A camera housing under 5 g tilts through 185° between two cheeks. A gear drives one end; this piece supports the other. Measure outward from the housing's end face.

- Housing: two halves close on a square opening 3.4 mm wide, through an end wall of 1.15 mm, and must turn the piece with them.
- Cheek: inner face, which is drafted, at 1.7 mm beside the axis; a round seat of 4.1 mm from there to 3.1 mm, in ABS. The seat's lower half, which carries the weight, starts only at 1.9 mm.
- Gear's end: its collar stops 0.1 mm short of the other cheek.
- Foam washer: 4.1 mm bore, 6.6 mm outside, 1 mm thick. It sits against the cheek and must be squeezed to 0.7 mm, where it drags with about 1.5 mN m.
- The camera's lead leaves the housing a little over 3 mm from the axis, then curls round the pivot at about 6 mm.
- No lubrication; 60,000 a year.

Three short sections do the three jobs. A square spigot, 3.4 mm wide and 1.6 mm long, sits between the housing's halves and carries the 1.5 mN m of drag without a screw. Its end is chamfered.

Next comes a collar of 6 mm diameter. It ends 1.1 mm out, so with the housing centred the gap to the cheek is 0.6 mm. It also stays clear of the lead. The foam can push the housing up to 0.1 mm toward the gear, which eases the squeeze to the 0.7 mm that the washer needs. Short of that it drags harder, and at that the gear's collar rubs on its cheek too, so the drag is to be tested.

The journal is 4 mm across, with 0.1 mm of play in its seat. It ends at 2.9 mm, 0.2 mm short of the seat's end, and the foam holds it off. Less the 0.3 mm chamfer on its end and the 0.1 mm of push, that leaves 0.6 mm of bearing length under the weight, enough for a few grams.

Acetal slides dry on ABS. The piece is injection moulded, parted at the collar's inner face. A 1.6 mm hole through the middle keeps the journal's wall to 1.2 mm, so it cools without sinking out of round.

CAD program (FreeCAD, mm):

```python
"""Pod pivot."""

import math

import FreeCAD as App
import Part
from FreeCAD import Vector

DRAFT = 0.75
SLOPE = math.tan(math.radians(DRAFT))
GEAR_ROOM_HALF = 10.8  # at the cheeks' foot; their draft makes it 10.7 beside the axis
JOURNAL_D = 4
JOURNAL_END = 11.9
DRAG_WASHER, DRAG_SQUEEZE = (4.1, 6.6, 1), 0.3
POD_HALF = 9
SPIGOT, SPIGOT_LENGTH, COLLAR_R = 3.4, 1.6, 3


def peg(d, z0, z1):
    """A drafted round: d across at z0, narrowing toward z1."""
    length = abs(z1 - z0)
    return Part.makeCone(d / 2, d / 2 - SLOPE * length, length, Vector(0, 0, z0), Vector(0, 0, z1 - z0))


gap = DRAG_WASHER[2] - DRAG_SQUEEZE

end, shoulder = JOURNAL_END - POD_HALF, GEAR_ROOM_HALF - gap - POD_HALF
collar = Part.makeCylinder(COLLAR_R, shoulder)
journal = Part.makeCylinder(JOURNAL_D / 2, end - shoulder, Vector(0, 0, shoulder))
spigot = Part.makeBox(SPIGOT, SPIGOT, SPIGOT_LENGTH, Vector(-SPIGOT / 2, -SPIGOT / 2, -SPIGOT_LENGTH))
pin = collar.multiFuse([journal, spigot]).removeSplitter()

# the rims of both ends
rims = [e for e in pin.Edges if e.BoundBox.ZMin > end - 0.01 or e.BoundBox.ZMax < -SPIGOT_LENGTH + 0.01]
pin = pin.makeChamfer(0.3, rims)
pin = pin.cut(peg(1.6, end + 1, -SPIGOT_LENGTH - 1))

result = pin
Part.show(result)
```
